Pans in a heated cabinet stand on pairs of removable slides, one at each side wall. Design the slide; left and right are the same piece.

Datum: liner wall x = 0, mid-length y = 0, pan support height z = 0 (centre of the supporting member).

- Two channel posts, centred at y = ±290, have legs reaching out to x = 27.5. The inner legs are at |y| = 270 to 272.3; the outer legs' inner faces are at |y| = 307.7.
- The legs have 8.5 mm notches centred on x = 16.5, with their floors at z = 36. The way in is 18 mm higher.
- The opposite liner is 599 mm away. Pans are 460 x 660 or 530 x 325 mm over the rim (530 across, up to 65 deep), and need 540 mm clear between the sides from z = 18 up.

A level carries 18 kg, up to 111 N a slide when a 460 mm pan lies against one side. Hot, wet, greasy air at 90 °C; washed often; fitted by hand without tools. 55,000 a year.

A 460 mm pan can lie against one side and leave 80 mm open at the other, so the support has to reach far inward. I put the rail 145 mm from the liner, 115 mm inside the guide. The pan's centre is then 114 mm from the near rail and 194 mm from the far one, so the near slide takes 63 % of the load, 111 N.

One closed loop of 8 mm mild steel wire does everything: rail, two arms, two knees, two hooks and a side guide. Each arm carries 56 N on 125 mm, which gives 139 MPa; 6 mm wire would see 330 MPa and yield. The rail, even if free to turn at its ends, stays at 167 MPa.

The hooks drop into the inner legs' notches, and the knees, 40 mm lower, press on the edges of the same legs. The end bows stop 0.8 mm short of the outer legs. The guide runs 18 mm above the rail and 2 mm proud of the posts, so a pan that is widest at that height slides along wire and not past notches. A higher rim passes over the guide: that of a 65 mm deep pan, at z = 69, can rub on the posts' notched edges, which must be free of burrs. It can also catch: a 325 mm long pan fits between the inner legs, where only the guide stops its body, about 505 mm wide, and the rim can then drift 10 mm behind the posts' edges. Such a pan has to be steered past the next leg by hand.

All twelve bends share a 12 mm radius for the CNC bender. The ends are butt welded in the guide, away from the loaded arms, and the loop is chromed for washing.

The model, in FreeCAD:

```python
"""Wire slide. One loop: the rail, two arms, two knees bowed back into hooks, and the side guide."""

import math

import FreeCAD as App
import Part
from FreeCAD import Vector

SHEET = 1.52
POST_T = 2.28
WIDTH = 655
HALF = WIDTH / 2
SIDE_WOOL = 25
LINER_X = HALF - SIDE_WOOL - 2 * SHEET
OPENING = 544
CLEAR_W = 540
POST_W = 40
POST_D = LINER_X - OPENING / 2
POST_YS = (80, 660)
WIRE_D, WIRE_R, SLIDE_REACH, HOOK_X, HOOK_RISE, KNEE_L, SEAM = 8, 12, 145, 16.5, 40, 53, 0.2
KNEE_X = POST_D + WIRE_D / 2  # the knee presses on the edge of the same leg that the hook pulls, so the post is not twisted
SLIDE_END = (POST_YS[1] - POST_YS[0] + POST_W - WIRE_D) / 2 - POST_T - 0.8  # the posts' outer legs locate the slide
HOOK_END = (POST_YS[1] - POST_YS[0] - POST_W) / 2 - 9  # the hook lies in a notch of the inner leg
GUIDE_X, GUIDE_Z, GUIDE_RAMP = LINER_X - (CLEAR_W + WIRE_D) / 2, 18, 19  # the guide stands 2 mm proud of the posts
SLIDE_HALF_PATH = [(SLIDE_REACH, SLIDE_END, 0), (KNEE_X, SLIDE_END - KNEE_L, 0), (KNEE_X, SLIDE_END, 0), (HOOK_X, SLIDE_END, HOOK_RISE),
                   (HOOK_X, HOOK_END, HOOK_RISE), (GUIDE_X, HOOK_END - GUIDE_RAMP, GUIDE_Z), (GUIDE_X, SEAM / 2, GUIDE_Z)]
SLIDE_PATH = [(x, -y, z) for x, y, z in reversed(SLIDE_HALF_PATH)] + SLIDE_HALF_PATH


def bent_wire(points, radius):
    """Polyline through the points, with every inner corner rounded to the radius."""
    points = [Vector(*p) for p in points]
    edges = []
    start = points[0]
    for before, corner, after in zip(points, points[1:], points[2:]):
        u = (before - corner).normalize()
        v = (after - corner).normalize()
        half_angle = u.getAngle(v) / 2
        setback = radius / math.tan(half_angle)
        arc_start = corner + u * setback
        arc_mid = corner + (u + v).normalize() * (radius / math.sin(half_angle) - radius)
        arc_end = corner + v * setback
        edges.append(Part.LineSegment(start, arc_start).toShape())
        edges.append(Part.Arc(arc_start, arc_mid, arc_end).toShape())
        start = arc_end
    edges.append(Part.LineSegment(start, points[-1]).toShape())
    return Part.Wire(edges)


# the ends are butt welded in the middle of the guide, and drawn as they leave the bender
path = bent_wire(SLIDE_PATH, WIRE_R)
profile = Part.Wire([Part.Circle(Vector(*SLIDE_PATH[0]), Vector(0, -1, 0), WIRE_D / 2).toShape()])
slide = path.makePipeShell([profile], True, False)

result = slide
Part.show(result)
```
